- In a fog nozzle a round baffle stands in front of the barrel's mouth and leaves a ring gap of 3.6 mm. This part ties it back to a support inside the barrel.
- Datum: the support's front face (z 0), on the nozzle's axis. The support has an M12 thread right through, 22 mm long.
- The baffle's rear face is at z 214, with an M12 thread 26 mm deep. Its front has spanner flats, 30 mm across.
- Both faces must be pulled up tight, as their distance sets the gap.
- The barrel's bore around it is 66 mm and carries 40 L/s; keep it as free as possible.
- Pull: water at up to 0.9 MPa on a baffle of 88 mm, 5.5 kN.
- Fire water, sometimes salt or gritty. 120 a year.

The gap depends on a fixed length, so the stem has a shoulder at each end, 214 mm apart. Both M12 ends are screwed in with medium thread lock until the shoulders seat; an end that worked loose would let the water throw the baffle. The round bar needs no flats of its own: with the support held, a spanner on the baffle tightens both ends.

Between them the bar is 16 mm. That gives each shoulder a flat ledge round the thread, 1 mm wide inside its chamfer, yet blocks only 201 of the bore's 3,421 mm², 6 percent. Under 5.5 kN it stretches by 5,500 × 214 / (201 × 193,000) = 0.03 mm, nothing against a gap of 3.6 mm.

Each thread is 22 mm long and ends in an undercut 3 mm wide, so the shoulder can seat flat. The undercut's 9.4 mm core is the weakest section: 5,500 / 69 = 79 MPa. There are 19 mm of thread left at each end, more than one and a half diameters.

Stainless 303 is turned from bright bar and resists fresh water; salt has to be rinsed off. The 16 mm surface stays as drawn.

The part in build123d (millimetres):

```python
"""Baffle stem. z runs along the jet from the nozzle's tilt axis: the front face of the support (SPIDER), the brief's z 0, is at z 306 here."""

from build123d import *

GROOVE_W = 4.15
GROOVE_DEPTH = 2.4
SPIDER_U = 284
SPIDER_HUB = 22
BAFFLE_U = 548


def half_section(outside, inside=(), edge=0.5):
    """Half the section of a round piece along z. Rows: (diameter, from, to), or with a second diameter for a cone. Square edges are chamfered."""
    def run(rows):
        return [p for d, a, b, *cone in rows for p in ((d / 2, a), ((cone[0] if cone else d) / 2, b))]
    ring = run(outside) + run(inside or [(0, outside[0][1], outside[-1][2])])[::-1]
    ring = [Vector(p) for p, q in zip(ring, ring[1:] + ring[:1]) if p != q]
    points = []
    for a, p, b in zip(ring[-1:] + ring[:-1], ring, ring[1:] + ring[:1]):
        square = (p - a).normalized().cross((b - p).normalized()).Z > 0.999
        if edge and square and p.X > 0 and min((a - p).length, (b - p).length) > 1.9 * edge:
            points += [p + (q - p).normalized() * edge for q in (a, b)]
        else:
            points.append(p)
    with BuildSketch(Plane.XZ) as sketch:
        Polygon(*points, align=None)
    return sketch.sketch


def groove(d, z, width=GROOVE_W, depth=GROOVE_DEPTH):
    """Cuts a groove with its middle at z into a diameter d."""
    revolve(half_section([(d + 2, z - width / 2, z + width / 2)], [(d - 2 * depth, z - width / 2, z + width / 2)], 0), Axis.Z, mode=Mode.SUBTRACT)


BAFFLE_BACK = BAFFLE_U - 28
STEM_THREAD = 12

shoulder = SPIDER_U + SPIDER_HUB
with BuildPart() as stem:
    revolve(half_section([(STEM_THREAD, SPIDER_U, shoulder), (16, shoulder, BAFFLE_BACK), (STEM_THREAD, BAFFLE_BACK, BAFFLE_BACK + 22)], edge=1), Axis.Z)
    for z in (shoulder - 1.5, BAFFLE_BACK + 1.5):
        groove(STEM_THREAD, z, 3, 1.3)

result = stem.part
```
